Each jaw of a casting gripper swings on one cross pin between two cheeks.

1. The cheeks are 12 mm thick with 16 mm bores. Their outer faces stand 49.4 mm apart.
2. The jaw between them is 25 mm thick, with a 16 mm composite bush over its full width.
3. The jaw swings up to 23° at every grip. The pin takes up to 1.2 kN across its axis.
4. The pins of the two jaws are 50 mm apart.
5. A fitter must be able to change a jaw at the machine, pushing the pin in from one side.

The gripper works among hot castings and spray. It has two pins, so 80 are needed a year.

With the load at mid-span between the cheeks' centres, 37.4 mm apart, bending is 1,200 × 37.4 / 4 = 11.2 N·m. On a 16 mm pin that is 28 MPa, and the bush sees 1,200 / (16 × 25) = 3 MPa. Plain C45 is ample, left unhardened.

I turn it from bar and part it off. The shank is 15.96 mm, to slide through cheeks and bush by hand. A head 30 mm across and 4 thick stops it on one side. It leaves 20 mm to the other pin's head.

On the far side a standard retaining ring for 16 mm shafts sits in a groove 15.2 mm across. The groove starts 49.6 mm from the head, 0.2 more than the cheeks' width, so the ring always goes in. Before a jaw is changed, both jaws are opened, and only then are power and air locked off: if the air goes off with the jaws shut, a lock valve keeps 5 bar in the gripper's cylinder, and the links can jump as their pin comes out. To change a jaw the fitter takes off the guards and one ring, drives out the pin that joins the jaw to its links, and pushes this pin out.

The part in build123d (millimetres):

```python
"""Jaw pivot."""

import math
from build123d import *

LEAD = 0.5  # lead-in chamfer of seats, spigots and shaft ends
SLIP = 0.04  # taken off a spigot or shaft that slides in its bore
PIVOT_CLIP = (15.2, 1, 3.7)
JAW_T = 25
JAW_PLAY = 0.2
CHEEK_T = 12
PIVOT_D = 16
PIVOT_HEAD = 30
CHEEK_X = JAW_T / 2 + JAW_PLAY
PIVOT_GRIP = 2 * (CHEEK_X + CHEEK_T) + 0.2


def revolved(points, mode=Mode.ADD):
    """Revolves a half section (radius, z) about z."""
    with BuildSketch(Plane.XZ, mode=Mode.PRIVATE) as half:
        Polygon(*points, align=None)
    return revolve(half.sketch, Axis.Z, mode=mode)


def turned(start, *steps, lead=LEAD):
    """A stepped round from z = start; each step is (diameter, z of its end). Outer edges are chamfered."""
    radii, points = [0, *(d / 2 for d, _ in steps), 0], []
    for z, a, b in zip([start, *(z for _, z in steps)], radii, radii[1:]):
        c = lead if abs(b - a) > lead + 0.1 else abs(b - a)
        points += [(a, z), (b - c, z), (b, z + lead)] if b > a else [(a, z - lead), (a - c, z), (b, z)]
    revolved([p for p, q in zip(points, [None, *points]) if q is None or math.dist(p, q) > 1e-6])


def groove(outside, inside, z, width):
    revolved([(inside / 2, z), (outside / 2, z), (outside / 2, z + width), (inside / 2, z + width)], Mode.SUBTRACT)


with BuildPart() as p:
    turned(-PIVOT_GRIP - 4, (PIVOT_D - SLIP, 0), (PIVOT_HEAD, 4))
    groove(PIVOT_D, PIVOT_CLIP[0], -PIVOT_GRIP - PIVOT_CLIP[1] - 0.1, PIVOT_CLIP[1] + 0.1)

result = p.part
```
